One housing is to serve both shoulders and the neck: 300 a year. Datum is the outer face of the 5 mm steel plate it mounts on. The plate has a 40.3 mm hole and four M4 threads on a 58 mm circle, at 45° to the stop's middle position.

The shaft comes with two 25 × 37 × 7 bearings already pressed on, starting 4 and 24 mm from the plate, and the housing goes over them from the plate's end. A stop, fitted last from outside, projects from the shaft 17.5 mm out, up to 23.5 mm radius: an 8 mm pin at the shoulders, an 8.5 mm screw head at the neck. It must swing 45° each way and then be halted, with up to 2.1 kN. The arm also tilts the shaft with 40 N m. At the shoulders a cover needs two M4 threads on the same 58 mm circle, 90° either side of the stop's middle. A rotating hub passes 38 mm out.

Both bearing seats must lie on one axis, so I turn the part from 6061-T6 and cut seat, lip and ring groove in one chucking. A 40 mm spigot, 2.5 mm long, centres it in the plate; a 70 × 7 mm flange takes the four screws and the cover's two threads.

The 37 mm bore runs from 4 mm out to the open end, so the housing slides over both bearings. A lip of 34.5 mm bore stops the inner bearing, and a retaining ring in a 39 mm groove holds the outer one. The body is 46 mm across and 36 mm high, 2 mm short of the hub.

The stop runs in a 9 mm slot between the bearings, 2 mm clear of each. Its ends halt the screw head at 45° and the thinner pin at 45.6°. The wall there is 4.5 mm, so the pin presses with 2,100 / (8 × 4.5) = 58 MPa, which the aluminium bears easily.

CAD program (CadQuery, mm):

```python
"""Bearing housing."""

import math
import cadquery as cq

SIDES = (1, -1)  # left, right
CLEAR = {3: 3.4, 4: 4.5, 5: 5.5, 6: 6.6, 8: 9, 10: 11}  # clearance holes
LEAD_IN = 0.5  # chamfer at the open end and on the spigot
BEARING_D, BEARING_W, BEARING_AT = 37, 7, (4, 24)
HOUSING_D, HOUSING_L, FLANGE_D, FLANGE_T, FLANGE_PCD, SPIGOT_D, LIP_D = 46, 36, 70, 7, 58, 40, 34.5
JOINT_SWING = 45


def ring_of(diameter, angles):
    return [(diameter / 2 * math.cos(math.radians(a)), diameter / 2 * math.sin(math.radians(a))) for a in angles]


FLANGE_HOLES, BOSS_HOLES = ring_of(FLANGE_PCD, (45, 135, 225, 315)), ring_of(FLANGE_PCD, (0, 180))


def holes(places, diameter):
    """Drills for the flange."""
    return cq.Workplane("XY").pushPoints(places).circle(diameter / 2).extrude(FLANGE_T)


BORE_CLIP = (39, 1.6, 1.5)
BEARING_TOP = BEARING_AT[1] + BEARING_W
SPIGOT_L = 2.5


def radial(z, degrees, radius, diameter, depth):
    """A drill round the shaft's axis, depth to each side of the radius; 0 degrees is +x, and the stop's middle is at 90."""
    return (
        cq.Workplane("YZ", origin=(radius - depth, 0, z))
        .circle(diameter / 2)
        .extrude(2 * depth)
        .rotate((0, 0, 0), (0, 0, 1), degrees)
    )


LIMIT_Z, LIMIT_HEAD, LIMIT_SLOT, LIMIT_FLOOR = (BEARING_AT[0] + BEARING_TOP) / 2, 8.5, 9, 13.5
LIMIT_ENDS = [90 + s * (JOINT_SWING - math.degrees((LIMIT_SLOT - LIMIT_HEAD) / HOUSING_D)) for s in SIDES]

housing = (
    cq.Workplane("XZ")
    .polyline([
        (LIP_D / 2, -SPIGOT_L),
        (SPIGOT_D / 2 - LEAD_IN, -SPIGOT_L),
        (SPIGOT_D / 2, -SPIGOT_L + LEAD_IN),
        (SPIGOT_D / 2, 0),
        (FLANGE_D / 2, 0),
        (FLANGE_D / 2, FLANGE_T),
        (HOUSING_D / 2, FLANGE_T),
        (HOUSING_D / 2, HOUSING_L - LEAD_IN),
        (HOUSING_D / 2 - LEAD_IN, HOUSING_L),
        (BEARING_D / 2 + LEAD_IN, HOUSING_L),
        (BEARING_D / 2, HOUSING_L - LEAD_IN),
        (BEARING_D / 2, BEARING_TOP + BORE_CLIP[1]),
        (BORE_CLIP[0] / 2, BEARING_TOP + BORE_CLIP[1]),
        (BORE_CLIP[0] / 2, BEARING_TOP),
        (BEARING_D / 2, BEARING_TOP),
        (BEARING_D / 2, BEARING_AT[0]),  # H7 for two 6805 bearings
        (LIP_D / 2, BEARING_AT[0]),
    ])
    .close()
    .revolve(360, (0, 0), (0, 1))
    .cut(holes(FLANGE_HOLES, CLEAR[4]))
    .cut(holes(BOSS_HOLES, 4))
)
for angle in LIMIT_ENDS:
    housing = housing.cut(radial(LIMIT_Z, angle, HOUSING_D / 2, LIMIT_SLOT, 8))
housing = housing.cut(
    cq.Workplane("XY")
    .box(HOUSING_D, HOUSING_D, LIMIT_SLOT, centered=(True, False, True))
    .translate((0, LIMIT_FLOOR, LIMIT_Z))
)

result = housing
```
